A tap's lever tilts and swings over a brass nut that should not be seen. This part hides the nut and sheds splashes. Datum: the lever's pivot, heights along the valve's axis.

What surrounds it:
- Nut: M33 × 1 external thread from −1 to +3 mm; above it a head 30.5 mm in diameter, up to 6.5 mm.
- Tap body: flat top at −1 mm, on which this part lands. The pocket that holds the nut opens 37.4 mm wide in it, about the axis. The body's nearest side is 21 mm from the axis, with the edge rounded to 1 mm.
- Lever: hollow, with flat inner walls at least 18.9 mm from the pivot. It tilts 25° and swings 45° each way. Its lower edge comes down to 1.0 mm at a radius of 20.5 mm.
- Lever's boss: dips within a 12.5 mm radius to 6.7 mm when tilted.

It is screwed on and off by hand, gets wet, and shows beside chrome. 20,000 are needed a year.

The lever's inner walls keep a fixed distance from the pivot as they tilt, so the outside is a sphere about the pivot. At 18 mm radius the gap stays at least 0.9 mm in every position.

The top is cut off at 9 mm and open to 29 mm, which lets the lever's boss dip inside. At the foot a flat rim, 41 mm across and 1.1 mm high, covers the joint with the body. It ends 0.5 mm inside the body's nearest side and about 0.9 mm below the lever's lower edge there.

Inside, M33 × 1 runs 5 mm up from the rim. A 32 mm bore above it clears the nut's head, then narrows to the mouth. The wall is thinnest at the top of that bore, at just under 1 mm.

It is turned from C360 brass tube in one chucking, so thread and dome run true to each other, then polished and chromed.

CAD program (OpenSCAD, mm):

```openscad
// Cover. A dome about the pivot, on a flat rim; inside M33 x 1

$fn = 96;

TOP = 112;
SEAT = 78;
PIVOT = 35;
COVER_THREAD = 33;
COVER_PITCH = 1;
COVER_THREAD_TOP = 4;
COVER_BORE_TOP = 6;
COVER_D = 41;
COVER_RIM = 1.1;
COVER_RIM_R = 0.8;
DOME_R = 18;
COVER_TOP = 9;
COVER_MOUTH = 29;
COVER_BOTTOM = TOP - SEAT - PIVOT;

rim = COVER_BOTTOM + COVER_RIM;
thread = COVER_THREAD / 2;
bore = (COVER_THREAD - COVER_PITCH) / 2;
high = asin(COVER_TOP / DOME_R);
low = asin(rim / DOME_R);

function arc(centre, r, start, end, steps = 24) = [
    for (i = [0 : steps])
        let (a = start + (end - start) * i / steps)
            centre + r * [cos(a), sin(a)]
];

rotate_extrude()
    polygon(concat(
        arc([0, 0], DOME_R, high, low),
        arc([COVER_D / 2 - COVER_RIM_R, rim - COVER_RIM_R], COVER_RIM_R, 90, 0),
        [
            [COVER_D / 2, COVER_BOTTOM],
            [thread, COVER_BOTTOM],
            [thread, COVER_THREAD_TOP],
            [bore, COVER_THREAD_TOP],
            [bore, COVER_BORE_TOP],
            [COVER_MOUTH / 2, COVER_TOP - 0.5],
            [COVER_MOUTH / 2, COVER_TOP]
        ]
    ));
```
